- Job: one of four supports that hold the upper deck of a mobile disinfection robot above the deck below.
- Datum: top face of the lower deck, z = 0, on the robot's axis. The supports stand at x = ±146, y = ±105 mm.
- Lower deck: 4 mm steel with a 6.6 mm hole on each axis, reached from below.
- Upper deck: 6 mm aluminium, underside at z = 178, with a hole countersunk for M6 on each axis. Nothing may stand above this deck.
- Room: 14 mm radius about each axis.
- Load: the four share 350 N of weight. A 100 N sideways pull may act 640 mm above the lower deck.
- Surroundings: disinfectant fog.
- Needed: 800 a year.

The length is given, so the choices are section and ends. Weight puts 350 / 4 = 88 N on each pillar. The pull adds most when it runs aslant and leans on one corner: 100 × 640 × √(1/210² + 1/292²) / 2 = 188 N, so about 275 N at most, which is little. Keeping the decks square matters more, and that calls for a broad end face.

I take 20 mm round bar in 6061-T6. It leaves 4 mm to the room limit. The pull also bends each pillar: 25 N × 178 mm over the 779 mm³ of the tapped end gives under 6 MPa, even if one end holds nothing.

Standard bright bar needs only facing to 178 mm, a 0.5 mm chamfer and an M6 thread in each end. The threads are 16 mm deep in holes drilled 19 mm. An M6 × 16 screw then engages 12 mm through the lower deck, and a countersunk one 10 mm through the upper. Both ends are alike, so the pillar can't be fitted upside down. It is left bare, as its natural oxide skin slows corrosion in the fog.

CAD program (FreeCAD, mm):

```python
"""Tier pillar, drawn on its own axis; z = 0 is the lower deck's top face."""

import FreeCAD as App
import Part
from FreeCAD import Vector

WALL = 3
CAP_Z = 362
TIER_Z = 547
MAT_T = 1
TANK_DECK_T = 6
TOP_Z = CAP_Z - WALL
TANK_DECK_Z = TIER_Z - WALL - MAT_T
PILLAR_D, PILLAR_THREAD = 20, 16
PITCH = {3: 0.5, 4: 0.7, 5: 0.8, 6: 1, 8: 1.25}


def tap_depth(d, thread):
    """How deep a blind tapped hole is drilled."""
    return thread + round(3 * PITCH[d] + 0.4)


def tapped(shape, d, thread, point, normal):
    """Blind threads that go into the plane, against its normal."""
    shape = shape.cut(Part.makeCylinder(d / 2, thread, point, -normal))
    return shape.cut(Part.makeCylinder((d - PITCH[d]) / 2, tap_depth(d, thread), point, -normal))


TIER_L = TANK_DECK_Z - TANK_DECK_T - TOP_Z
d = PILLAR_D
length = TIER_L
thread = PILLAR_THREAD

bar = Part.makeCylinder(d / 2, length)
bar = bar.makeChamfer(0.5, [e for e in bar.Edges if isinstance(e.Curve, Part.Circle)])
bar = tapped(bar, 6, thread, Vector(0, 0, length), Vector(0, 0, 1))
bar = tapped(bar, 6, thread, Vector(0, 0, 0), Vector(0, 0, -1))

result = bar
Part.show(result)
```
